A flexible sleeve in two halves hides the hinge between a dinosaur's tail and its tip; this is the half on the −y side. The hinge axis is vertical, with x backward and z up from it, and the tip turns about 15° each way. One end is glued into a round seat of 141 mm radius, centred on the hinge, whose axis rises 28° to the rear. The other is glued round the tip's foam, near x = 120 to 140, z = 110 to 137, where that is about 228 mm wide and 256 mm high. The other half is moulded with the tip turned 12° toward +y, and the two must match at the seam. It must follow a weak drive, outdoors. Forty a year.

To match its partner, this half is also moulded with the tip turned 12° toward +y, away from its own side. It then lies on the outside of the bend, close to its longest. At the far end of that swing it stretches by only about 2 per cent. At the opposite end its two cuffs come nearly 50 mm closer, so its real task is to fold neatly.

I make it of soft foam with a 4 mm wall, thin enough to bend with little force. Over the foam goes the same flexible painted hide as on the rest of the tail, against sun and rain. Between the cuffs its surface rises and falls in shallow wrinkles, from 15 mm down to 8 mm off the body beneath at the seam, and up to about 19 mm at its side. They decide where it creases, and at rest they look like skin.

The front cuff is 25 mm long and follows the seat's 141 mm radius. The rear cuff stands 3.5 mm proud of the tip. With a 4 mm wall it presses half a millimetre into the foam, which closes the glue line.

A two-part mould gives the half its shape, and it comes out sideways.

The model, in CadQuery:

```python
"""Right tip gaiter, as named looking backward: the half on the -y side.

The origin is the seat's centre. The axes follow the turned tip, so the seat's axis points 12 degrees toward -y."""

import math
import cadquery as cq


def polar(r, angle):
    return cq.Vector(r * math.cos(math.radians(angle)), r * math.sin(math.radians(angle)))


def heading(way):
    return math.degrees(math.atan2(way.y, way.x))


def row_at(rows, place):
    """The section at a place between two rows, counted from the first."""
    k = min(int(place), len(rows) - 2)
    return tuple(a + (b - a) * (place - k) for a, b in zip(rows[k], rows[k + 1]))


def reach(centre, arm, pin, rod_length, near):
    """The angle, nearest to near, of an arm about centre whose end lies a rod's length from pin."""
    d = pin - centre
    turn = math.degrees(math.acos((arm ** 2 + d.Length ** 2 - rod_length ** 2) / (2 * arm * d.Length)))
    return near + min(((heading(d) + s * turn - near + 180) % 360 - 180 for s in (1, -1)), key=abs)


TIP_AT = (450, 0, 100)  # from the tail's pivot
TAIL_SWUNG = 20
TIE_ANCHOR, TIE_LEVER, TIE_SLANT = 42, 65, 13  # a crossed rod from the torso bends the tail's tip
TIE_PIN = polar(TIE_ANCHOR, TIE_SLANT - 90 - TAIL_SWUNG)
TIE_ROD = round((cq.Vector(TIP_AT[0], 0) + polar(TIE_LEVER + TIE_ANCHOR, TIE_SLANT + 90)).Length)
TIP_SWUNG = reach(cq.Vector(TIP_AT[0], 0), TIE_LEVER, TIE_PIN, TIE_ROD, TIE_SLANT + 90) - TIE_SLANT - 90
TIP_SEAT = 141  # the seat's radius, at least 16 over that of the rounded foam end that turns in it
GAITER_T, CUFF, GAITER_FOLDS = 4, 25, (10, 15, 9, 14, 8, 11, 3.5)  # folds: how far it stands off the foam, from the seat to its other cuff
PIVOT_ROW, CUFF_ROW = 2, 4
TIP_ROWS = [
    (-105, 68, -3, -125, 109, 2, 0), (-84, 94, 31, -121, 121, 2, 0), (-59, 110, 59, -110, 125, 2, 0),
    (-12, 140, 122, -62, 116, 2, 0), (36, 208, 205, 15, 114, 2, 0), (50, 228, 228, 45, 111, 2, 0),
    (200, 440, 370, 325, 86, 2, 0), (335, 660, 465, 560, 68, 2, 0),
    (480, 840, 575, 745, 56, 2, 0), (630, 960, 692, 870, 46, 2, 0), (790, 1030, 825, 960, 35, 2, 0),
    (940, 1072, 955, 1026, 23, 2, 0), (1010, 1084, 1016, 1058, 13, 2, 0), (1024, 1078, 1026, 1070, 4, 2, 0)]


def row_plane(row):
    """In the middle of a row, with its x along the part's y and its z along the body."""
    up = cq.Vector(row[0] - row[2], 0, row[1] - row[3])
    return cq.Plane(((row[0] + row[2]) / 2, 0, (row[1] + row[3]) / 2), (0, 1, 0), cq.Vector(0, 1, 0).cross(up))


def turned(angle):
    return cq.Location((0, 0, 0), (0, 0, 1), angle)


def gaiter_body(rows, seat, swung, inset=0):
    """swung: how far the section on which it lies is turned in its seat."""
    rim, edge = turned(-swung) * cq.Location(row_plane(rows[PIVOT_ROW])), math.sqrt(seat ** 2 - CUFF ** 2)
    sections = [(rim * cq.Location((0, 0, -CUFF)), edge, edge), (rim, seat, seat)]
    for k, off in enumerate((*GAITER_FOLDS, GAITER_FOLDS[-1]), 1):
        share = min(k / len(GAITER_FOLDS), 1)
        row = row_at(rows, PIVOT_ROW + (CUFF_ROW - PIVOT_ROW) * share + (k > len(GAITER_FOLDS)))
        plane = row_plane(row)
        middle, slant = cq.Location(plane.origin * share), swung * share * (1 - share)
        place = middle * turned(swung * (share - 1)) * middle.inverse * cq.Location(plane)
        sections.append((place, row[4] + off + slant, math.dist(row[:2], row[2:4]) / 2 + off))
    wires = [
        cq.Wire.makeEllipse(
            wide - inset, high - inset, cq.Vector(0, 0, 0), cq.Vector(0, 0, 1), cq.Vector(1, 0, 0)
        ).moved(place)
        for place, wide, high in sections
    ]
    return cq.Workplane(obj=cq.Solid.makeLoft(wires, True))


half = cq.Workplane("XY").box(800, 400, 800).translate((0, -200, 0))
body = gaiter_body(TIP_ROWS, TIP_SEAT, TIP_SWUNG).intersect(half)
hollow = gaiter_body(TIP_ROWS, TIP_SEAT, TIP_SWUNG, GAITER_T)

result = body.cut(hollow)
```
